We need the member that ties four finger roots, the thumb and the wrist together inside a robot hand; 150 a year, dry indoor use.

Datum: x to the thumb, y to the back, z up from the wrist face. Finger drives bear at y = 14.5, pivots at x/z 25.5/122, 4.5/126, -16.5/118, -37.5/112. From each pivot: M1.6 threads at x +7.5, z -2.1 and -8.7, and for a rear cover's screw at z +2.1; a keyway 1.2 wide, 0.8 deep at x +9.6; a 12 mm motor at x +7.5, 0.5 proud, ending 36.5 below. Round each pivot a 10.2 mm flange stands 0.7 proud, and under it a board's edge 0.5, down to 35.9 below. A 7.6 mm lever points up from the pivot behind the drive and swings 15° to either side.

Wrist plate: z = 4, M3 screws at y = 13.5, x = -15, -5, 13. Thumb mount: face y = 10.5 from x = 21, M3 threads at x = 24.5, z = 44 and 65. Host socket: M9 with 8.2 flats at -8/48. Board posts: M2.5 at x = -29.5 and 3.5, z = 41 and 59. A 6.4 mm shell pillar passes at 2/13.5.

Each finger can tilt its root with 1.8 N m.

Four drives must stay in line under 1.8 N m each, so this is one piece of 7075, milled from the palm side with all seats in one setting, then from the back. The wrist's threads are drilled and tapped from below, in a third setting.

Behind the drives it is a 3 mm plate. Pockets 0.8 mm deep clear the motors, which stand 0.5 proud, and the flanges, which stand 0.7 proud, and leave 2.2 mm. If a finger's whole 21 mm strip were that thin, the stress would be 1,800 / (21 × 2.2² / 6) = 106 MPa, well within 7075. The index finger's ear is slimmer and bears more. A drive that heels on the ear's top, 13.7 mm above the lower screw, presses with 1,800 / 13.7 = 131 N. At the upper screw's hole, 7.1 mm further down, 3.7 mm of width is left; were it all only 2.1 mm thick, the stress would be 131 × 7.1 / (3.7 × 2.1² / 6) = 342 MPa, still under the 450 MPa and more at which 7075-T6 yields.

Below z = 71 it thickens to 8 mm, which gives the wrist's M3 threads 2.5 mm of metal on either side; they run 9.5 mm deep.

The upper edge has an ear beside each pivot and a notch for the lever. Tongues 1.15 wide and 0.7 high fit the keyways and take the drives' torque off the screws. The small heads are sunk 0.9 mm, with 2.1 mm of metal under them. A rebate locates the thumb mount, and four windows save weight. The upper window starts at x = -17, which leaves 2.9 mm between its corner and that of the window to its lower left. Begun at x = -21, it would leave a neck of only 0.6 mm there, through the full 8 mm, which the cutter may bend or tear.

The model, in FreeCAD:

```python
"""Palm frame."""

import math

import FreeCAD as App
import Part
from FreeCAD import Vector

FINGER_PITCH = 21
INDEX_X = 25.5
KNUCKLE_Y = -1
KNUCKLE_Z = (136, 140, 132, 126)
SPREAD_DROP = 14  # spread axis under the base bend's axis
SPREAD_BACK = 10  # middle of the spread module behind the base bend's axis
THUMB_POST = (26, -9)  # the upright opposition axis
WORM_OFFSET = 7.5
BEARING_FLANGE = (10.2, 0.6)
CASE_HALF = 5.5
CASE_BOTTOM = 10.5
SIDE_HOLES = (-2.1, 2.1)  # M1.6 in both sides, along the worm
KEYWAY = (9.6, 1.2, 0.8)  # in both sides, along the worm: distance from the output axis, width, depth
TONGUE = (1.15, 0.7, -9.5, 2.5)  # on frame, thumb mount and links, takes the module's torque: width, height, lower and upper end
SET_SCREW_Z = -8.7  # the motor's set screw, in a drive's palm side
FRAME_SCREWS = (SIDE_HOLES[0], SET_SCREW_Z)  # into a drive's back; the lower one takes a finger's tilt past the frame's ear
MOTOR_END = 36.5
SMALL_CLEAR = 1.8
SMALL_HEAD_ROOM = 3.2
SMALL_GRIP = 2.1  # metal under a small screw's head
PORT = (-8, 48)
SHELL_SCREWS = ((2, 13.5, -19.5), (-45, 86, -12.5))  # into the back shell's pillars: x, z and y of the head's seat
FRAME_FRONT = KNUCKLE_Y + SPREAD_BACK + CASE_HALF
FRAME_BACK = FRAME_FRONT + 3
FRAME_FOOT_Y = FRAME_BACK - 8
FOOT_SCREW_Y = (FRAME_FOOT_Y + FRAME_BACK) / 2
FRAME_STEP_Z = 71
FRAME_LEFT = ((-19, 4), (-19, 20), (-33, 38), (-33, 60), (-40, 72))
FRAME_RIGHT = ((29.5, 72), (29.5, 40), (17, 20), (17, 4))
FRAME_SHOULDER = 84
FRAME_EAR = 5  # height of an ear above its spread axis
FRAME_EAR_END = 10.6
FRAME_NOTCH_R = 5
FRAME_WINDOWS = ((-22, 53, 10, 14), (12.5, 53, 9, 22), (-8, 64, 18, 8), (-2, 28, 26, 12))  # x, z, width, height
SOCKET_HOLE = (9.1, 8.3)  # panel cut-out of a size 0B socket: diameter, across flats
NUT_ROOM = (15, 2.5)
PILLAR_HOLE_D = 7.2
MOTOR_RELIEF = 0.8
POCKET_R = 2.5
FOOT_SCREWS = (-15, -5, 13)
FOOT_THREAD = 9.5
M3_CLEAR = 3.4
M3_SINK = 6.8
MOUNT_W = 10
MOUNT_REBATE = 1
MOUNT_SCREW_X = 24.5
MOUNT_SCREWS = (44, 65)
MAIN_HOLES = tuple((x, z) for z in (41, 59) for x in (-29.5, 3.5))
STANDOFF = (2.5, 10, 5, 5)  # thread, height, across flats, stud
FINGER_X = tuple(INDEX_X - k * FINGER_PITCH for k in range(4))
SPREAD_AXES = tuple((x, z - SPREAD_DROP) for x, z in zip(FINGER_X, KNUCKLE_Z))
MOUNT_BACK = FRAME_FOOT_Y + MOUNT_REBATE
FAR = 200


def rod(d, start, end):
    way = Vector(*end) - Vector(*start)
    return Part.makeCylinder(d / 2, way.Length, Vector(*start), way)


def rods(d, places, y0, y1):
    """Rods along y, from y0 to y1, at places (x, z)."""
    return [rod(d, (x, y0, z), (x, y1, z)) for x, z in places]


def block(x0, x1, y0, y1, z0, z1):
    return Part.makeBox(x1 - x0, y1 - y0, z1 - z0, Vector(x0, y0, z0))


def funnel(d, mouth, way, size):
    """The chamfer at the mouth of a hole that runs along way."""
    return Part.makeCone(d / 2 + size, d / 2, size, Vector(*mouth), Vector(*way))


def outline(points, y, radius, sharp=()):
    """A face at y through points (x, z), its corners rounded but for those listed in sharp."""
    corners = [Vector(x, y, z) for x, z in points]
    bends = []
    for k, corner in enumerate(corners):
        if k in sharp:
            bends.append((corner, None, corner))
            continue
        back = (corners[k - 1] - corner).normalize()
        ahead = (corners[(k + 1) % len(corners)] - corner).normalize()
        half = back.getAngle(ahead) / 2
        reach = radius / math.tan(half)
        middle = corner + (back + ahead).normalize() * (radius / math.sin(half) - radius)
        bends.append((corner + back * reach, middle, corner + ahead * reach))
    edges = []
    for k, (start, middle, end) in enumerate(bends):
        if middle is not None:
            edges.append(Part.Arc(start, middle, end).toShape())
        edges.append(Part.LineSegment(end, bends[(k + 1) % len(bends)][0]).toShape())
    return Part.Face(Part.Wire(edges))


def keyed_hole(d, flats):
    """A hole with two flats, at the port."""
    x, z = PORT
    hole = rod(d, (x, FRAME_BACK, z), (x, FRAME_FOOT_Y, z))
    return hole.common(block(x - flats / 2, x + flats / 2, FRAME_FOOT_Y - 1, FRAME_BACK + 1, z - d, z + d))


def frame_outline():
    """The frame from the palm side: an ear beside each spread axis, and a notch for the flange and lever."""
    top = []
    for x, z in SPREAD_AXES[::-1]:
        top += [(x - FRAME_NOTCH_R, z - FRAME_NOTCH_R), (x + FRAME_NOTCH_R, z - FRAME_NOTCH_R), (x + FRAME_NOTCH_R + 0.3, z + FRAME_EAR), (x + FRAME_EAR_END, z + FRAME_EAR)]
    points = [*FRAME_LEFT, (FRAME_LEFT[-1][0], top[0][1]), *top[1:], (top[-1][0], FRAME_SHOULDER), *FRAME_RIGHT]
    return outline(points, FRAME_BACK, 2.1, sharp=(0, len(points) - 1))


def frame_windows():
    windows = []
    for x, z, width, height in FRAME_WINDOWS:
        x0, x1, z0, z1 = x - width / 2, x + width / 2, z - height / 2, z + height / 2
        face = outline([(x0, z0), (x1, z0), (x1, z1), (x0, z1)], FRAME_BACK, POCKET_R + 1)
        windows.append(face.extrude(Vector(0, FRAME_FOOT_Y - FRAME_BACK, 0)))
    return windows


def motor_reliefs():
    """Shallow pockets behind the spread motors, their boards and their bearings' flanges."""
    floor = FRAME_FRONT + MOTOR_RELIEF
    pockets = []
    for x, z in SPREAD_AXES:
        face = outline([(x - 3, z), (x - 3, z - MOTOR_END - 2), (x + 12.5, z - MOTOR_END - 2), (x + 12.5, z - CASE_BOTTOM - 0.5), (x + 3, z - CASE_BOTTOM - 0.5), (x + 3, z)], floor, POCKET_R)
        pockets.append(face.extrude(Vector(0, -MOTOR_RELIEF, 0)))
    return pockets + rods(BEARING_FLANGE[0] + 0.5, SPREAD_AXES, floor, FRAME_FRONT)


def frame_tongues():
    wide, high, low, top = TONGUE
    return [block(x + KEYWAY[0] - wide / 2, x + KEYWAY[0] + wide / 2, FRAME_FRONT - high, FRAME_FRONT, z + low, z + top) for x, z in SPREAD_AXES]


frame = frame_outline().extrude(Vector(0, FRAME_FOOT_Y - FRAME_BACK, 0))
holes = frame_windows()
holes.append(keyed_hole(*SOCKET_HOLE))
holes += rods(PILLAR_HOLE_D, [SHELL_SCREWS[0][:2]], FRAME_BACK, FRAME_FOOT_Y)
holes += rods(STANDOFF[0], MAIN_HOLES, FRAME_BACK, FRAME_FOOT_Y)
holes += rods(M3_CLEAR, [(MOUNT_SCREW_X, z) for z in MOUNT_SCREWS], FRAME_BACK, FRAME_FOOT_Y)
holes += rods(SMALL_CLEAR, [(x + WORM_OFFSET, z + dz) for x, z in SPREAD_AXES for dz in (*FRAME_SCREWS, SIDE_HOLES[1])], FRAME_BACK, FRAME_FOOT_Y)
frame = frame.cut(holes)
frame = frame.cut(block(-FAR, FAR, 0, FRAME_FRONT, FRAME_STEP_Z, FAR))
frame = frame.cut(block(THUMB_POST[0] - MOUNT_W / 2, FAR, 0, MOUNT_BACK, 0, FAR))  # rebate for the thumb mount
frame = frame.fuse(frame_tongues()).removeSplitter()
frame = frame.cut(motor_reliefs()).removeSplitter()

# seats of the finger screws' heads
seats = [(x + WORM_OFFSET, z + dz) for x, z in SPREAD_AXES for dz in FRAME_SCREWS]
frame = frame.cut(rods(SMALL_HEAD_ROOM, seats, FRAME_BACK, FRAME_FRONT + SMALL_GRIP))

# room for the host socket's nut
frame = frame.cut(rods(NUT_ROOM[0], [PORT], FRAME_FOOT_Y, FRAME_FOOT_Y + NUT_ROOM[1]))

frame = frame.cut([funnel(M3_CLEAR, (MOUNT_SCREW_X, FRAME_BACK, z), (0, -1, 0), (M3_SINK - M3_CLEAR) / 2) for z in MOUNT_SCREWS])
y, sole = FOOT_SCREW_Y, FRAME_LEFT[0][1]
frame = frame.cut([rod(3, (x, y, sole), (x, y, sole + FOOT_THREAD)) for x in FOOT_SCREWS])

result = frame.removeSplitter()
Part.show(result)
```
